A robot's screen head needs a rear shell that closes it and lets the display's 10 W of heat out. Datum: the back of the head's mounting plate, behind the display's middle.

- Four hexagon spacers stand 30 mm off the plate at x ±135, y ±75, with M4 threads in their ends.
- A front shell's rim lies 5.3 mm ahead of the plate's back. It is 396 mm wide and runs from y -136 to +129, with a narrower camera housing up to y +153. This part continues that outline with a 0.4 mm gap.
- The neck's stem, 64 mm wide and 24 mm deep, comes in from below against the plate's back.
- The display's sockets reach 17 mm behind the plate. They open downward, and their cables come straight up from the stem. The camera's cable, 4 mm thick, passes behind them on its way up.
- The shell comes off from behind for service.
- Only its own weight and hands load it. White; 150 a year.

The 30 mm spacers decide the depth. The shell's flat back rests on their ends, so it is 37.4 mm deep outside, with 13 mm left behind the sockets for the camera's cable.

It is 2.5 mm ABS, vacuum-formed over a raised tool. This suits 150 a year, and the sheet's inner face, which sits on the spacers, takes the tool's shape. The walls lean in strongly from the rim to the back, so the shell releases easily and looks thinner than it is.

Four 4.5 mm holes take screws from behind, and with those out the shell comes straight off. A notch, 66 mm wide, in the lower edge clears the stem by 1 mm at each side and lets the shell pass it.

Thirteen 4.5 mm holes in a row 60 mm above the display's middle let warm air out.

CAD program (build123d, mm):

```python
"""Head back. The origin lies in the rim's plane, 4.9 mm ahead of the mounting plate's back and 166 mm below the display's middle; y points up and z backward."""

import math
from functools import cache
from build123d import *

T48 = 4.76
THIN_WALL = 2.5
HEAD_GAP = 0.4
CLEAR = {2.5: 2.9, 3: 3.4, 4: 4.5, 5: 5.5, 6: 6.6}  # clearance holes, ISO 273
BOSS_H = 20
SIDES = (-1, 1)
STEM = (64, 24)
STEM_TOP = 40
HEAD_SEAM, BEZEL_DEPTH = 14, 22
HEAD_ROWS = [(0, 30, 0, 49), (60, 30, 60, 49), (115, 30, 115, 49), (150, 30, 152, 49), (172, 31, 173, 49), (190, 40, 186, 51), (198, 58, 191, 62), (198, 80, 191, 82),
             (198, 120, 191, 120), (198, 170, 191, 170), (198, 220, 191, 220), (198, 255, 191, 252), (198, 276, 191, 271), (194, 291, 188, 283), (180, 295, 176, 286),
             (158, 295, 156, 286), (122, 295, 120, 286), (90, 295, 88, 286), (71, 295, 67, 286), (59, 296, 54, 288), (49, 306, 45, 299), (39, 318, 35, 311),
             (28, 319, 25, 312), (14, 319, 13, 312), (0, 319, 0, 312)]
HEAD_BACK_SWEEP = [(1, 0), (0.8, 0.26), (0.6, 0.52), (0.32, 0.77), (-0.05, 0.94), (-0.5, 1)]
SCREEN_U = 166
HEAD_SPACERS = (270, 150)
SPACER_L = 30
BEZEL_INSIDE = HEAD_SEAM + BEZEL_DEPTH - THIN_WALL
CARRIER_F = BEZEL_INSIDE - BOSS_H - T48  # back of the mounting plate
HEAD_BACK_DEPTH = HEAD_SEAM - HEAD_GAP - (CARRIER_F - SPACER_L - THIN_WALL)


def grid(pitch, centre=(0, 0)):
    """The four corners of a hole pattern."""
    return [(centre[0] + i * pitch[0] / 2, centre[1] + j * pitch[1] / 2) for i in SIDES for j in SIDES]


def on(place, points, height=0, flip=False):
    """Places at points of a face, upright or upside down."""
    return [place * Location((x, y, height), (180 * flip, 0, 0)) for x, y in points]


def holes(points, diameter, place=Location(), depth=None, point=False):
    """Cuts holes in the piece being built: down from the place to a depth, or through a wall there."""
    with Locations(*on(place, points)):
        if depth is None:
            Cylinder(diameter / 2, 20, mode=Mode.SUBTRACT)
        else:
            Cylinder(diameter / 2, depth, align=(Align.CENTER, Align.CENTER, Align.MAX), mode=Mode.SUBTRACT)
    if point:
        with Locations(*on(place, points, -depth, flip=True)):
            Cone(diameter / 2, 0, 0.3 * diameter, align=STANDING, mode=Mode.SUBTRACT)


def blend(guides, u, v):
    """A point of the fair surface that closed guide outlines span: u runs round them, v from the first (0) to the last (1)."""
    weights = lambda t: [(1 - t) ** 3 / 6, (3 * t**3 - 6 * t**2 + 4) / 6, (-3 * t**3 + 3 * t**2 + 3 * t + 1) / 6, t**3 / 6]
    i, spans = math.floor(u), len(guides) - 1
    k = min(max(math.floor(v * spans), 0), spans - 1)
    across = lambda g: [sum(w * g[(i + j - 1) % len(g)][c] for j, w in enumerate(weights(u - i))) for c in range(3)]
    rows = [across(guides[min(max(k + j - 1, 0), spans)]) for j in range(4)]
    if k == 0:
        rows[0] = [2 * a - b for a, b in zip(rows[1], rows[2])]
    if k == spans - 1:
        rows[3] = [2 * a - b for a, b in zip(rows[2], rows[1])]
    return Vector([sum(w * row[c] for w, row in zip(weights(v * spans - k), rows)) for c in range(3)])


def slopes(guides, u, v, step=0.002):
    """How that point moves with u and with v."""
    return [(blend(guides, u + du, v + dv) - blend(guides, u - du, v - dv)) / (2 * step) for du, dv in ((step, 0), (0, step))]


@cache
def skin(guides, inset=0, past=0, sections=21):
    """The solid within that surface, lofted along z. inset makes it smaller all round; past carries it on beyond its rim."""

    def under(u, v):
        across, along = slopes(guides, u, v)
        return blend(guides, u, v) - across.cross(along).normalized() * inset

    def reaches(u, v, height):
        for _ in range(5):
            if abs(miss := height - under(u, v).Z) > 0.02:
                v += miss / slopes(guides, u, v)[1].Z
        return v

    rim, face, count, ribs = guides[0][0][2] - past, guides[-1][0][2] - inset, 2 * len(guides[0]), []
    for u in (j / 2 for j in range(count)):
        first, last = reaches(u, 0, rim), reaches(u, 1, face)
        rib = [under(u, first + (last - first) * k / sections) for k in range(sections + 1)]
        ribs.append([Vector(rib[0].X, rib[0].Y, rim), *rib[1:-1], Vector(rib[-1].X, rib[-1].Y, face)])
    return Solid.make_loft([Wire(Edge.make_spline(list(points), periodic=True, parameters=list(range(count + 1)))) for points in zip(*ribs)])


def both_sides(half):
    """A closed guide outline from its right half."""
    return tuple(half + [(-x, y, z) for x, y, z in half[-2:0:-1]])


def head_guides(sweep, depth):
    """Outlines of a head shell from the seam to its flat face."""
    return tuple(both_sides([(fx + (x - fx) * share, fu + (u - fu) * share, deep * depth) for x, u, fx, fu in HEAD_ROWS]) for share, deep in sweep)


STANDING = (Align.CENTER, Align.CENTER, Align.MIN)
HEAD_BACK_GUIDES = head_guides(HEAD_BACK_SWEEP, HEAD_BACK_DEPTH)


def rounded(size, radius):
    with BuildSketch() as outline:
        RectangleRounded(*size[:2], radius)
    return outline.sketch


HEAD_BACK_SCREWS = grid(HEAD_SPACERS, (0, SCREEN_U))
STEM_NOTCH = (STEM[0] + 2, STEM_TOP + 8)
HEAD_VENTS = [(k * 12, SCREEN_U + 60) for k in range(-6, 7)]


def stem_notch():
    return Pos(0, STEM_NOTCH[1] - 15) * rounded((STEM_NOTCH[0], 30), 5.5)


with BuildPart() as back:
    add(skin(HEAD_BACK_GUIDES))
    add(skin(HEAD_BACK_GUIDES, THIN_WALL), mode=Mode.SUBTRACT)
    extrude(stem_notch(), amount=HEAD_BACK_DEPTH, both=True, mode=Mode.SUBTRACT)
    holes(HEAD_BACK_SCREWS + HEAD_VENTS, CLEAR[4], Location((0, 0, HEAD_BACK_DEPTH)))

result = back.part
```
